Four flukes hinge on this piece at the foot of a folding anchor's shank, a 15 mm round bar; measure from the bar's axis and from the plane of the four hinge pins, which are 6 mm thick and lie 20 mm out, 90 degrees apart. Each fluke straddles its hinge with two 3.5 mm cheeks 8 mm apart, sweeps an 8.4 mm radius about its pin on the inboard side, and has a heel with a 45 degree face that must come to rest 75 degrees from folded, on a line that starts 9 mm inboard of the pin and 5.5 mm below it and runs down and inward. One fluke may be pressed down with 300 N, 76 mm outboard of its pin, or the bar pulled sideways with 300 N, 149.5 mm up; a collar comes down to 8 mm above the pins, a 6 mm shackle must also fasten underneath, the folded anchor goes into a 65 mm holder, and 10,000 are needed a year for use in the sea.

One casting in 316 stainless can hold the hinges, the stops and the lower eye together, so I investment cast it and drill what needs accuracy: the bar's socket and the 6.2 mm pin holes.

The ears are 7.2 mm thick, which leaves 0.8 mm of play in the forks, and reach 27.5 mm from the axis. The hub is 22 mm square, so its faces clear the sweeping heels by 0.6 mm. From 5.5 mm below the pins it steps in 3 mm at 45 degrees, and the heels bear flat under this ledge. The moment of 22.8 N m on an arm of about 12 mm presses a heel there with 1.9 kN.

The socket is 15.25 mm wide and 12 mm deep, with a 1.5 mm bevel for a weld all round. A 3 mm vent lets the air out during welding. Hub and ears end 7.5 mm above the pins, under the collar. The ring below is 6.5 mm thick with an 8 mm hole.

The model, in CadQuery:

```python
"""Crown. Heights run up the bar's axis from the foot of the ring, so the plane of the pins is at HINGE_Z, 35 mm up."""

from math import radians, tan
import cadquery as cq

CAST_R, SMALL_R = 0.8, 0.5  # radii of cast corners
HINGE_R, HINGE_Z = 20, 35
HUB, HUB_R, HUB_FOOT, HUB_LOW, LEDGE = 22, 3.5, 18, 29.5, 3  # it steps in at 45 degrees, and the heels bear under this ledge
EAR_T, EAR_R, EAR_ROOT, EAR_LOW, EAR_TOP, EAR_CORNER, EAR_HOLE = 7.2, 27.5, 24, 28, 42.5, 5, 6.2  # outline and hole
RING_D, RING_WIRE = 21, 6.5  # takes a 6 mm shackle
SOCKET_D = 15.25
SOCKET_L = 12
SOCKET_BEVEL = 1.5
DRILL_POINT = 118
VENT_D, VENT_Z, VENT_TURN = 3, 31.5, 45  # lets the air out while the socket is welded, and is then welded shut and dressed flush
drilled = True


def along_ear(edge, near, far):
    """Whether an edge lies on the side of an ear, between two distances from the axis."""
    across, out = sorted((abs(edge.Center().x), abs(edge.Center().y)))
    return abs(across - EAR_T / 2) < 0.01 and near < out < far


# Four ears
ears = (
    cq.Sketch()
    .polygon([(0, EAR_ROOT), (EAR_R, EAR_LOW), (EAR_R, EAR_TOP), (-EAR_R, EAR_TOP), (-EAR_R, EAR_LOW), (0, EAR_ROOT)])
    .vertices("<X or >X")
    .fillet(EAR_CORNER)
)
crown = (
    cq.Workplane("XZ").placeSketch(ears).extrude(EAR_T / 2, both=True)
    .union(cq.Workplane("YZ").placeSketch(ears).extrude(EAR_T / 2, both=True))
)

# Square hub, with a ledge for the heels
sections = [
    cq.Sketch().rect(width, width).vertices().fillet(corner).moved(cq.Location((0, 0, z)))
    for z, width, corner in ((HUB_FOOT, RING_WIRE - 1, SMALL_R), (HUB_LOW - LEDGE, HUB - 2 * LEDGE, HUB_R - LEDGE),
                             (HUB_LOW, HUB, HUB_R), (EAR_TOP, HUB, HUB_R))
]
crown = crown.union(cq.Workplane("XY").placeSketch(*sections).loft(ruled=True))

# Round the ears' roots, then their edges
for radius, near, far in ((SMALL_R, HUB / 2 - 0.1, HUB / 2 + 0.1), (CAST_R, HUB / 2 + 2, 2 * EAR_R)):
    crown = crown.edges().filter(lambda edge: along_ear(edge, near, far)).fillet(radius)

# Crown eye
crown = crown.union(
    cq.Workplane(obj=cq.Solid.makeTorus(
        (RING_D - RING_WIRE) / 2, RING_WIRE / 2, cq.Vector(0, 0, RING_D / 2), cq.Vector(0, 1, 0)
    ))
)

# Socket with its weld bevel and vent, and rivet holes
if drilled:
    socket = (
        cq.Workplane("XZ")
        .polyline([
            (0, EAR_TOP),
            (SOCKET_D / 2 + SOCKET_BEVEL, EAR_TOP),
            (SOCKET_D / 2, EAR_TOP - SOCKET_BEVEL),
            (SOCKET_D / 2, EAR_TOP - SOCKET_L),
            (0, EAR_TOP - SOCKET_L - SOCKET_D / 2 / tan(radians(DRILL_POINT / 2))),
        ])
        .close()
        .revolve(360, (0, 0), (0, 1))
    )
    vent = (
        cq.Workplane("YZ")
        .center(0, VENT_Z)
        .circle(VENT_D / 2)
        .extrude(HUB)
        .rotate((0, 0, 0), (0, 0, 1), VENT_TURN)
    )
    crown = crown.cut(socket).cut(vent)
    for side in ("XZ", "YZ"):
        crown = crown.cut(
            cq.Workplane(side)
            .pushPoints([(HINGE_R, HINGE_Z), (-HINGE_R, HINGE_Z)])
            .circle(EAR_HOLE / 2)
            .extrude(EAR_T, both=True)
        )

result = crown
```
